This disc turns with a worktable spindle and is squeezed to lock it. A bronze hub, 88 across, carries it on a 50 mm shaft, with eight M8 screws on a 72 circle and a clamp ring of the same 88 diameter on the other side. The hub's face stands 0.05 mm proud of the fixed braking face, which lies in a 164 mm bore. From the other side a ring piston, with its face from 150 to 162 across, closes a 0.2 mm gap and presses with 54.5 kN. The spindle must not be pushed along its axis. With friction of 0.1 on each side the disc carries 850 N m. It runs at up to 33 rpm in gear oil. We need 60 a year.

The disc has to be stiff in torsion and soft along the axis. A flat disc of hardened spring steel, 1 mm thick, does both. Between the 88 mm hub and the piston's 150 mm edge it has 31 mm of free span. Bending it 0.05 mm over that span costs 3 x 206,000 x 1 x 0.05 / 31² = 32 N/mm². At the hub's edge the torque shears it with 850,000 / (2π x 44² x 1) = 70 N/mm².

The outside is 162 mm, which covers the piston's face and leaves 1 mm all round in the bore. The 50.4 mm centre hole clears the shaft, and eight 9 mm holes pass the screws.

It is laser-cut from strip that is already hard and flat, so no heat treatment can warp it afterwards. The edges are brushed. It needs no coating, as it lives in oil.

CAD program (build123d, mm):

```python
"""Rotary brake disc."""

from math import cos, radians, sin, tan
from typing import NamedTuple
from build123d import *

PX = (1, 0, 0)
PY = (0, 1, 0)
PZ = (0, 0, 1)
NZ = (0, 0, -1)
CUT = Mode.SUBTRACT
STANDING = (Align.CENTER, Align.CENTER, Align.MIN)
G18, G38, UNF34 = 9.73, 16.66, 19.05  # ISO 228 G1/8 and G3/8; 3/4-16 UNF
PITCH = {3: 0.5, 4: 0.7, 5: 0.8, 6: 1, 8: 1.25, 10: 1.5, 12: 1.75, 16: 1.5, 32: 1.5, G18: 0.907, G38: 1.337, UNF34: 1.588}
CLEARANCE = {3: 3.4, 4: 4.5, 5: 5.5, 6: 6.6, 8: 9, 10: 11, 12: 13.5}
COUNTERBORE = {4: 8, 5: 10, 6: 11, 8: 14, 10: 18, 12: 20}


class Holes(NamedTuple):
    """Like holes: their mouths, the drill's way, and a counterbore's (diameter, depth). With a pitch they are tapped."""

    places: list
    along: tuple
    d: float
    depth: float
    pitch: float = 0
    counterbore: tuple = ()
    ream: bool = False  # H7: reamed, or bored
    lead_in: float = 0
    slope: float = 45  # of the lead-in, to the hole's axis


def tapped(places, along, d, depth):
    return Holes(places, along, d, depth, PITCH[d])


def clear(places, along, screw, depth, sunk=0):
    return Holes(places, along, CLEARANCE[screw], depth, counterbore=(COUNTERBORE[screw], sunk) if sunk else ())


def reamed(places, along, d, depth):
    return Holes(places, along, d, depth, ream=True)


def polar(r, angle):
    return r * cos(radians(angle)), r * sin(radians(angle))


def circle(d, n, start=0):
    return [polar(d / 2, start + 360 * k / n) for k in range(n)]


def on(axis, level, points):
    """Points of a face across that axis, as places: X takes (y, z), Y takes (x, z), Z takes (x, y)."""
    return [{"X": (level, u, v), "Y": (u, level, v), "Z": (u, v, level)}[axis] for u, v in points]


def outline(corners):
    with BuildSketch() as sketch:
        Polygon(*[corner[:2] for corner in corners], align=None)
        for u, v, *radius in corners:
            if any(radius):
                fillet(sketch.vertices().sort_by_distance((u, v, 0))[0], radius[0])
    return sketch.sketch


def disc(d, bore=0, at=(0, 0)):
    with BuildSketch() as sketch, Locations(at):
        Circle(d / 2)
        if bore:
            Circle(bore / 2, mode=CUT)
    return sketch.sketch


def prism(axis, section, start, end, mode=Mode.ADD):
    """Extrudes a sketch, or a list of corners, along that axis of the open part."""
    plane, way = {"X": (Plane.YZ.offset(start), PX), "Y": (Plane.XZ.offset(-start), PY), "Z": (Plane.XY.offset(start), PZ)}[axis]
    extrude(plane * (outline(section) if isinstance(section, list) else section), amount=end - start, dir=way, mode=mode)


def drill(*groups):
    """Cuts holes in the open part. The drill goes two pitches deeper than the tap."""
    for holes in groups:
        with Locations(*[Plane(place, z_dir=holes.along) for place in holes.places]):
            Cylinder(holes.d / 2, holes.depth, align=STANDING, mode=CUT)
            if holes.pitch:
                Cylinder(round(holes.d - holes.pitch, 1) / 2, holes.depth + 2 * holes.pitch, align=STANDING, mode=CUT)
            if holes.counterbore:
                Cylinder(holes.counterbore[0] / 2, holes.counterbore[1], align=STANDING, mode=CUT)
            if holes.lead_in:
                Cone(holes.d / 2 + holes.lead_in, holes.d / 2 - holes.lead_in, 2 * holes.lead_in / tan(radians(holes.slope)), align=STANDING, mode=CUT)


class Ring(NamedTuple):
    """A bearing or a shaft seal."""

    bore: float
    d: float
    width: float
    dust_lip: bool = False

    @property
    def seat(self):
        """The k5 shaft that a bearing is pressed onto."""
        return round(self.bore + 0.01, 2)

    @property
    def slip_seat(self):
        """The g5 shaft for a bearing that comes preloaded, and is held by its faces."""
        return round(self.bore - 0.02, 2)


TAIL_SEAL = Ring(50, 68, 8)
TIGHT = 0.01  # pull dowels and hardened pins are m6 in N7 holes, and slide into what comes off them


class Brake(NamedTuple):
    bore: float  # the ring piston runs between the housing's bore and the cover's boss
    boss: float
    rim: float  # inside diameter of the face that pinches the disc
    cover_d: float
    cover_screws: list
    hub_d: float
    hub_screws: list
    shaft_d: float
    torque: float  # N m that it must hold

    @property
    def land(self):
        """The piston rests on the cover within this diameter, and oil gets behind the rest of it."""
        return self.boss + 10

    @property
    def piston_circle(self):
        return self.rim - 2 - BACKING_WIDTH

    @property
    def boss_circle(self):
        return self.piston_circle - 2 * (BACKING_WIDTH + SPRING_SPAN)

    @property
    def boss_screws(self):
        return circle(self.boss_circle, SPRING_SCREWS)

    @property
    def boss_dowels(self):
        return circle(self.boss_circle, BOSS_DOWELS, 180 / SPRING_SCREWS)

    @property
    def ledge(self):
        """Inside diameter of the piston's ledge, on which the spring disc lies."""
        return self.piston_circle - BACKING_WIDTH - 2 * CLAMP_R

    @property
    def piston_screws(self):
        return circle(self.piston_circle, SPRING_SCREWS, 180 / SPRING_SCREWS)

    @property
    def cover_holes(self):
        return clear(on("Z", -BRAKE_COVER_T, self.cover_screws), PZ, 6, BRAKE_COVER_T, sunk=5)

    @property
    def boss_taps(self):
        return tapped(on("Z", PISTON_FRONT, self.boss_screws), NZ, SPRING_SCREW, 7)

    @property
    def boss_dowel_holes(self):
        return reamed(on("Z", PISTON_FRONT, self.boss_dowels), NZ, BOSS_DOWEL_D - TIGHT, BOSS_DOWEL_SUNK + 0.5)

    @property
    def spring_dowel_holes(self):
        return reamed(on("Z", 0, self.boss_dowels), PZ, BOSS_DOWEL_D + 2 * TIGHT, SPRING_T)

    @property
    def piston_taps(self):
        return tapped(on("Z", PISTON_LEDGE, self.piston_screws), NZ, SPRING_SCREW, 7)

    def hub_holes(self, start, end):
        return clear(on("Z", start, self.hub_screws), PZ, 8, end - start)


ROTARY_BRAKE = Brake(164, 84, 150, 192, circle(178, 12), 88, circle(72, 8, 22.5), TAIL_SEAL.bore, 600)
BRAKE_COVER_T = 12
PISTON_BACK = 8
PISTON_FRONT = 22
DISC_T = 1
SPRING_T = 0.8
SPRING_SPAN = 22
BACKING_WIDTH = 12
CLAMP_R = 1  # on the two edges that the piston's spring disc, a part of its own, bends over: the inner backing's and the piston's ledge's
SPRING_SCREW, SPRING_SCREWS = 5, 12  # size and count on each ring
BOSS_DOWELS = 6
BOSS_DOWEL_D = 5
BOSS_DOWEL_SUNK = 7
SPRING_PRELOAD = 0.2  # the piston's ledge stands this far above the boss, and dishes the flat spring disc
PISTON_LEDGE = PISTON_FRONT + SPRING_PRELOAD - PISTON_BACK
brake = ROTARY_BRAKE

with BuildPart() as plate:
    prism("Z", disc(brake.bore - 2, brake.shaft_d + 0.4), 0, DISC_T)
    drill(brake.hub_holes(0, DISC_T))

result = plate.part
```
